A 25 kVA transformer brings its low-voltage output to four of these. Each joins an internal lead to the customer's cable, and flat links join neighbours.

Measured from the M6 fixing bolt, at the top of the insulating rail:
- The rail is a channel, 30 mm wide outside and 24 inside, open upwards. The part must not turn on it.
- A packer, 16 mm wide, stands in the middle of the channel around the bolt, flush with the rail's top, so that the bolt clamps through solid.
- An aluminium lead, two strips making 10 x 5.4 mm, rises behind the rail and is welded on.
- An earthed edge lies 41.5 mm behind the bolt. Keep 12.7 mm from it.
- Cable lugs have one hole for an M8 bolt and are fitted from the front.
- Links are 34 mm tall; neighbouring terminals are 69 mm apart and must stay 12.7 mm clear.
- Current is 104 A from the lead, continuously.

Yearly need: 4,000.

The lead arrives from below and the cable from the front, so the part is an angle. Aluminium 6101-T6 conducts well and welds to the aluminium lead. All features but the holes run lengthwise, so it is sawn from one extrusion, drilled, and tinned except at the weld.

The piece is 42 mm wide and 4 mm thick, leaving 27 mm between neighbours. The base runs 28 mm behind the bolt: that gives a 13 mm ledge past the rail for the weld and keeps 13.5 mm from earth. Two ribs, 3 mm thick and 6 deep, sit in the channel with 0.3 mm of play each side and stop it turning. They are 17.4 mm apart, which leaves 0.7 mm on each side of the packer.

The upright stands 35 mm ahead of the bolt, so a 30 mm M8 bolt and its nut fit behind it. It is 39 mm high with a 9 mm hole 23 mm up. The section beside that hole is 132 mm², so 104 A is only 0.8 A/mm².

The part in OpenSCAD (millimetres):

```openscad
// Secondary terminal.

$fn = 96;

M6_CLEAR = 6.6;
M8_CLEAR = 9;
ANGLE_T = 4; // wall of the extruded terminals
RAIL_W = 30;
RAIL_T = 3;
TERMINAL_W = 42;
TERMINAL_BASE = 63;
TERMINAL_FACE = 35;
KEY_T = 3;
KEY_H = 6;
KEY_PLAY = 0.3;
X_HEIGHT = 39;
X_HOLE = 23;
eps = 0.01;

// An angle with two ribs under it, which key it in the rail's channel against turning.
module terminal_section(height) {
    front = -TERMINAL_FACE;
    back = TERMINAL_BASE - TERMINAL_FACE;
    key = RAIL_W / 2 - RAIL_T - KEY_PLAY;
    ribs = [
        for (y = [-key, key - KEY_T])
            each [[y, 0], [y, -KEY_H], [y + KEY_T, -KEY_H], [y + KEY_T, 0]]
    ];
    polygon([
        [front, 0],
        each ribs,
        [back, 0],
        [back, ANGLE_T],
        [front + ANGLE_T, ANGLE_T],
        [front + ANGLE_T, height],
        [front, height]
    ]);
}

module angle(height, hole_z, hole_d) {
    difference() {
        rotate([90, 0, 90])
            linear_extrude(TERMINAL_W, center = true)
                terminal_section(height);
        translate([0, 0, -eps])
            cylinder(d = M6_CLEAR, h = ANGLE_T + 2 * eps);
        translate([0, -TERMINAL_FACE - eps, hole_z])
            rotate([-90, 0, 0])
                cylinder(d = hole_d, h = ANGLE_T + 2 * eps);
    }
}

angle(X_HEIGHT, X_HOLE, M8_CLEAR);
```
